Cover for the back of a right robot hand, 200 a year, painted, dry rooms, knocks only. X to the thumb, Y to the back, Z up from the wrist.

- Palm half: seam at Y −0.5, with an outer lip 0.9 thick up to Y 1.1. Seam half-widths: 24.5 at Z 0 to 10, 31.4 at 39, 41.6 at 72, 42.8 at 90, 40 at 116.
- Wrist cup: 46.6 across, to Z 18.5. Keys reach its screws at Z 4.5, at 0°, 71.5°, 108.5° and 180°. A connector, 10 across flats, leaves the back at Z 12.8.
- Spine plate: back face Y 13.5, to Z 100. M2 screws pass it at (±20, 90) and (±14.5, 22).
- Finger columns, 6.2 wide, leave the top at X ±10 and ±30, up to Y 1.
- The thumb needs X over 20, Z 44 to 75, up to Y 1.3.
- Index gears and lock nut at X 30, Z 67.7 to 72.2, must be shut off from the thumb's opening. The thumb carrier under them, top at Z 66.5, does part of this; it reaches out to X 32.3 at Y 1 and to X 29.6 at its back, Y 7.5.

The shell carries no working load, but it must close round many things. At 200 a year a mould would not pay, so it is printed in PA12 and painted.

The wall is 2 mm, 1.5 mm at the top, and 1.1 mm round the cup, which backs it. The back lies at Y 24.5 over the wrist and falls to 16.6 at Z 90, about 1 mm clear of the spine inside the wall. At the spine's widest corners, X ±26 and Z 48, only about 0.3 mm is left; a print that touches there is filed. Along the sides an inner tongue 0.9 mm thick laps behind the palm half's lip with 0.2 mm between, so no straight gap shows. Round the cup there is no room for a lap, and the halves just meet. Across the top, between the fingers, they have no lap either, and a straight gap of 0.1 mm shows.

Four 7 mm posts stand on the spine and take the screws' pull, so the skin isn't bent. Their holes are 2.6 mm, because distances between printed holes scatter. Arches at the lower edge give keys their way to the wrist screws, and a slot clears the connector. A piece of trough with 1 mm walls closes off the index finger's gears.

The model, in build123d:

```python
"""Right back shell."""

import functools
import math
from bisect import bisect
from itertools import accumulate
from build123d import *

RIGHT = 1
FINGERS = {"index": (30, 0), "middle": (10, 2), "ring": (-10, -0.5), "little": (-30, -3.5)}  # x, rise of the knuckle
CLEARANCE = {1.6: 1.8, 2: 2.2, 2.5: 2.7, 3: 3.2, 5: 5.5}
SUNK_HEAD = {1.6: 3, 2: 4.48, 2.5: 5.6, 3: 6.72}  # ISO 10642; the smallest ISO 7046
KNUCKLE_Y, KNUCKLE_Z = -5, 129
SCREW_X = -3.6
BASE_BOTTOM = -20
BASE_FACE = 3.4
LUG_BOTTOM = -13.7
FRAME_BACK = 7.5
RIB_FRONT = KNUCKLE_Y + BASE_FACE
SPINE_T = 6
SPINE_BACK, FOOT_X = FRAME_BACK + SPINE_T, 14.5
CUP_D = 46.6
CUP_LUG_FRONT = -1.5
RADIAL_Z = 4.5
ACCESS_D = 7.2
RADIAL_ANGLES = (0, 71.5, 108.5, 180, 270)  # one to each side; at the back a pair, beside the connector
INLET_Z = 12.8
INLET_AF = 10
SHELL_HEAD_Y = 15.5
SHELL_SCREWS = [(20, 90, RIB_FRONT), (-20, 90, RIB_FRONT), (FOOT_X, 22, CUP_LUG_FRONT), (-FOOT_X, 22, CUP_LUG_FRONT)]  # x, z, y of the boss
SHELL_HOLE = 2.6
CARRIER_OUT = 29.6
CARRIER_CORNERS = (-12.6, 1)
SKIN_ROWS = [(0, 24.5, -24.5, 24.5, 2, 2), (10, 24.5, -24.5, 24.5, 2, 2), (18, 24.8, -24.5, 24.5, 2.15, 2.1), (27, 26.8, -24.2, 22.6, 2.6, 2.5), (39, 31.4, -23.6, 20, 3, 3.1),
             (54, 37.4, -23.2, 18.2, 3.2, 3.6), (72, 41.6, -23.2, 17.1, 3.3, 3.9), (90, 42.8, -23, 16.6, 3.7, 4), (105, 41.6, -22.4, 15.8, 4.2, 4), (116, 40, -21, 14.3, 4.4, 4), (128, 37, -18.2, 11.8, 4.4, 3.8)]
WALL, TOP_WALL, SPLIT_Y, LAP, LAP_PLAY, SEAT_BAND, SEAT_PLAY = 2, 1.5, -0.5, 1.6, 0.1, 18.8, 0.2
CROWN = [(-26, 114.6), (-20, 116.9), (-13.6, 118.8), (-5, 121), (4, 121.5), (11, 120.8), (18, 117.4)]  # y, z of the top between the fingers
CROWN_FLAT, CROWN_BLEND, FINGER_SLOT, COLUMN_SLOT = 8.2, 2, (11, -17.2, -9), (7, 1.6)
NOTCH_X, NOTCH_Z, NOTCH_BACK, NOTCH_WINDOW, NOTCH_FLARE, NOTCH_WALL = 16.5, (44.4, 67.7), -14.4, 20, ((34.5, 67.7), (46, 79)), 1.3
GUARD_X, GUARD_Z, GUARD_BEVEL, GUARD_WALL, GUARD_SUNK = (32, 38.5), (66.8, 74.7), 2.4, 1, 0.8  # the trough that shuts the index finger's gears off from the thumb's window
POST_D = 7


def turned(p, degrees):
    c, s = math.cos(math.radians(degrees)), math.sin(math.radians(degrees))
    return p[0] * c - p[1] * s, p[0] * s + p[1] * c


def plus(p, q):
    return p[0] + q[0], p[1] + q[1]


def heading(p, q=(0, 0)):
    """Direction of p as seen from q."""
    return math.degrees(math.atan2(p[1] - q[1], p[0] - q[0]))


def joined(corners):
    """A face from (start, middle, end) of each corner: an arc, or one point; straight lines run between."""
    edges = []
    for (a, m, b), (c, _, _) in zip(corners, corners[1:] + corners[:1]):
        if math.dist(a, b) > 1e-6:
            edges.append(Edge.make_three_point_arc(a, m, b))
        if math.dist(b, c) > 1e-6:
            edges.append(Edge.make_line(b, c))
    face = Face(Wire(edges))
    return face if face.normal_at().Z > 0 else -face


def belt(*circles):
    """The outline of a belt laid anticlockwise round circles (x, y, r); r = 0 is a corner, r < 0 a hollow."""
    ways = [heading(b, a) - 90 + math.degrees(math.asin((a[2] - b[2]) / math.dist(a[:2], b[:2]))) for a, b in zip(circles, circles[1:] + circles[:1])]
    corners = []
    for (x, y, r), come, go in zip(circles, ways[-1:] + ways, ways):
        sweep = (go - come) % 360 if r > 0 else -((come - go) % 360)
        corners.append([plus((x, y), turned((r, 0), come + sweep * f)) for f in (0, 0.5, 1)])
    return joined(corners)


def outline(*points):
    """A polygon of (x, y), or (x, y, r) where the corner is rounded."""
    corners = []
    for a, p, b in zip(points[-1:] + points, points, points[1:] + points[:1]):
        r, come = p[2] if len(p) > 2 else 0, heading(p, a)
        bend = (heading(b, p) - come + 180) % 360 - 180
        r = math.copysign(r, bend)
        centre = plus(p, turned((-r * math.tan(math.radians(bend / 2)), r), come))
        corners.append([plus(centre, turned((0, -r), come + bend * f)) for f in (0, 0.5, 1)])
    return joined(corners)


def spun(*profile):
    """A solid of revolution about Z from (radius, z), closed along the axis."""
    points = [(0, profile[0][1]), *profile, (0, profile[-1][1])]
    points = [p for p, q in zip(points, [None] + points) if p != q]
    return Solid.revolve(Face(Wire.make_polygon([(r, 0, z) for r, z in points])), 360, Axis.Z)


def sunk(d, length, above=0, room=0, bore=0):
    """Clearance for a countersunk screw whose head ends at z = 0; the way to it may be room across, and the hole bore."""
    head, r = SUNK_HEAD[d] / 2 + 0.02, (bore or CLEARANCE[d]) / 2
    mouth = max(head, room / 2)
    return spun((mouth, above), (mouth, mouth - head), (r, r - head), (r, -length))


def facing(at, way):
    """A place whose Z looks along way."""
    return Location(Plane(at, z_dir=way))


def section(x, half, low, high, n_low, n_high):
    """A superellipse across X: n = 2 is an ellipse, 4 is full."""
    mid, edges = (low + high) / 2, []
    for rise, n in ((high - mid, n_high), (low - mid, n_low)):
        turns = [k * math.pi / 400 for k in range(401)]
        fine = [Vector(x, half * math.copysign(abs(math.cos(t)) ** (2 / n), math.cos(t)), mid + rise * (abs(math.sin(t)) ** (2 / n) if 0 < k < 400 else 0)) for k, t in enumerate(turns)]
        run = [0, *accumulate((b - a).length for a, b in zip(fine, fine[1:]))]
        spots = [(bisect(run, s := run[-1] * k / 12) - 1, s) for k in range(1, 12)]
        points = [fine[0], *(fine[i] + (fine[i + 1] - fine[i]) * ((s - run[i]) / (run[i + 1] - run[i])) for i, s in spots), fine[-1]]
        ways = [Vector(0, 0, math.copysign(run[-1] / 12, way * rise)) for way in (1, -1)]
        edges.append(Edge.make_spline(points, ways, parameters=list(range(13)), scale=False))
    return Wire(edges)


def even(rows, count=20):
    """Rows at even steps, on curves that pass through the given ones and never overshoot them."""
    steps = [math.hypot(b[0] - a[0], max(abs(v - u) for u, v in zip(a[1:4], b[1:4]))) for a, b in zip(rows, rows[1:])]
    rates = [[(v - u) / h for u, v in zip(a, b)] for a, b, h in zip(rows, rows[1:], steps)]
    slopes = [rates[0], *([2 * p * q / (p + q) if p * q > 0 else 0 for p, q in zip(a, b)] for a, b in zip(rates, rates[1:])), rates[-1]]
    out = []
    for i in range(count):
        s, k = i * sum(steps) / (count - 1), 0
        while k < len(steps) - 1 and s > steps[k]:
            s, k = s - steps[k], k + 1
        t, h = s / steps[k], steps[k]
        out.append([(1 + 2 * t) * (1 - t) ** 2 * a + t * (1 - t) ** 2 * h * p + t * t * (3 - 2 * t) * b + t * t * (t - 1) * h * q for a, b, p, q in zip(rows[k], rows[k + 1], slopes[k], slopes[k + 1])])
    return out


def body(rows, at, wall=0.0):
    """A smooth solid through the rows, along the X of plane at; with wall, so much smaller and open at its first end."""
    rows = [(x - (k == 0) * abs(wall), half - wall, low + wall, high - wall, *n) for k, (x, half, low, high, *n) in enumerate(even(rows))]
    return Solid.make_loft([at * section(*row) for row in rows])


UP_THE_PALM = Plane((0, 0, 0), x_dir=(0, 0, 1), z_dir=(0, 1, 0))
FAR = 150


def block(x=(-FAR, FAR), y=(-FAR, FAR), z=(-FAR, FAR)):
    """All that lies between the given bounds."""
    return Solid.make_box(x[1] - x[0], y[1] - y[0], z[1] - z[0], Plane((x[0], y[0], z[0])))


def across(y):
    """The plane of constant y, with x to the right and z up; it looks toward the palm."""
    return Plane.XZ.offset(-y)


@functools.cache
def skin(depth=0.0):
    """The outside of the palm, or what lies so much under it."""
    return body(SKIN_ROWS, UP_THE_PALM, depth)


def under_crown(drop):
    """All below the top of the palm, which steps from knuckle to knuckle."""
    stations = [(x + k * CROWN_FLAT, rise) for x, rise in sorted(FINGERS.values()) for k in (-1, 1)]
    stations = [(-60, stations[0][1]), *stations[1:-1], (60, stations[-1][1])]
    wires = []
    for x, rise in stations:
        top = [(x, y, z + rise - drop) for y, z in CROWN]
        wires.append(Wire([Edge.make_spline(top), *Wire.make_polygon([top[-1], (x, 40, 100), (x, 40, -9), (x, -40, -9), (x, -40, 100), top[0]], close=False).edges()]))
    return Solid.make_loft(wires, ruled=True)


def notch(grow):
    """The recess in which the thumb swings."""
    x, (low, high) = NOTCH_X - grow, NOTCH_Z
    shape = outline((x, low - grow, 2 + grow), (60, low - grow), (60, high + grow), (x, high + grow, 2 + grow))
    return Solid.extrude(across(NOTCH_BACK + grow) * shape, (0, -40, 0))


@functools.cache
def hollow_palm():
    with BuildPart() as room:
        add(skin(WALL))
        add(under_crown(TOP_WALL), mode=Mode.INTERSECT)
        add(notch(NOTCH_WALL), mode=Mode.SUBTRACT)
        add(block(z=(-FAR, SEAT_BAND)), mode=Mode.SUBTRACT)
        Cylinder((CUP_D + SEAT_PLAY) / 2, 2 * SEAT_BAND)  # the neck closes on the wrist cup
    with BuildPart() as part:
        add(skin())
        add(under_crown(0), mode=Mode.INTERSECT)
        flanks = part.faces().sort_by(SortBy.AREA)[-2:]
        fillet([edge for flank in flanks for edge in flank.edges() if edge.center().Z > KNUCKLE_Z + BASE_BOTTOM], CROWN_BLEND)
        add(room.part, mode=Mode.SUBTRACT)
        for x, _ in FINGERS.values():
            with BuildSketch(Plane.XY.offset(KNUCKLE_Z + LUG_BOTTOM - 3)):
                width, front, back = FINGER_SLOT
                with Locations((x, (front + back) / 2)):
                    RectangleRounded(width, back - front, 1.5)
                with Locations((x, (back + COLUMN_SLOT[1]) / 2 - 0.5)):
                    Rectangle(COLUMN_SLOT[0], COLUMN_SLOT[1] - back + 1)
            extrude(amount=30, mode=Mode.SUBTRACT)
        for angle in RADIAL_ANGLES:  # the wrist screws seat in the cup, under these arches
            extrude(Rot(0, 0, angle) * (Plane.YZ * belt((0, RADIAL_Z, ACCESS_D / 2), (0, -FAR, ACCESS_D / 2))), FAR, mode=Mode.SUBTRACT)
    return part.part


def trough(depth):
    """The outside of the gear guard, or what lies so much under it; its front end is round about the index finger's screw."""
    x, y, side, floor, bevel = FINGERS["index"][0], KNUCKLE_Y + SCREW_X, GUARD_X[1] - depth, GUARD_Z[0] + depth, GUARD_BEVEL - depth / 2
    profile = across(y) * outline((x, floor), (side - bevel, floor), (side, floor + bevel), (side, FAR), (x, FAR))
    with BuildPart() as part:
        extrude(profile, -FAR)
        revolve(profile, Axis((x, y, 0), (0, 0, -1)), 90)
    return part.part


@functools.cache
def gear_guard():
    """A trough through both shells, round the index finger's gears. Its floor laps over three sides of the thumb carrier, which is the rest of the floor."""
    inner, (low, high), (toe, heel) = GUARD_X[0], GUARD_Z, CARRIER_CORNERS
    with BuildPart() as part:
        add(trough(0))
        extrude(across(0) * outline(*NOTCH_FLARE, (inner, NOTCH_FLARE[1][1]), (inner, NOTCH_Z[1])), FAR, both=True)
        add(trough(GUARD_WALL), mode=Mode.SUBTRACT)
        add(block(x=(inner, FAR), z=(low, high)), mode=Mode.INTERSECT)
        add(block((CARRIER_OUT - GUARD_WALL, inner), (heel + GUARD_WALL / 2, FAR), (low, low + GUARD_WALL)))
        add(block((NOTCH_WINDOW - GUARD_WALL, inner), (NOTCH_BACK, toe), (low, NOTCH_Z[1] + NOTCH_WALL)))
        add(skin(GUARD_SUNK), mode=Mode.INTERSECT)
    return part.part


@functools.cache
def back_shell():
    """The back of the hand"""
    with BuildPart() as posts:
        with BuildSketch(across(SPINE_BACK)):
            with Locations(*[(x, z) for x, z, *_ in SHELL_SCREWS]):
                Circle(POST_D / 2)
        extrude(amount=-20)
        add(skin(WALL - 0.6), mode=Mode.INTERSECT)
    with BuildPart() as part:
        add(hollow_palm())
        add(block(y=(SPLIT_Y + LAP_PLAY, FAR)), mode=Mode.INTERSECT)
        add(block(y=(-FAR, SPLIT_Y + LAP + LAP_PLAY)) - skin(WALL / 2 + LAP_PLAY), mode=Mode.SUBTRACT)
        add(block((NOTCH_WINDOW, FAR), (-FAR, SPLIT_Y + LAP + 2 * LAP_PLAY), (NOTCH_Z[0], NOTCH_FLARE[1][1] - 4)), mode=Mode.SUBTRACT)
        add(block(y=(-FAR, SPLIT_Y + LAP + LAP_PLAY), z=(-FAR, SEAT_BAND)), mode=Mode.SUBTRACT)  # round the cup the halves meet without a lap
        add(posts.part)
        add(gear_guard() & block(y=(SPLIT_Y + LAP + 2 * LAP_PLAY, FAR)))
        with Locations(*[facing((x, SHELL_HEAD_Y, z), (0, 1, 0)) for x, z, _ in SHELL_SCREWS]):
            add(sunk(2, 6, 12, bore=SHELL_HOLE), mode=Mode.SUBTRACT)
        extrude(across(SPINE_BACK) * belt((0, INLET_Z, INLET_AF * 0.62), (0, -FAR, INLET_AF * 0.62)), -30, mode=Mode.SUBTRACT)
    return part.part


side = RIGHT
part = back_shell()
side = side

result = part if side == RIGHT else mirror(part, Plane.YZ)
```
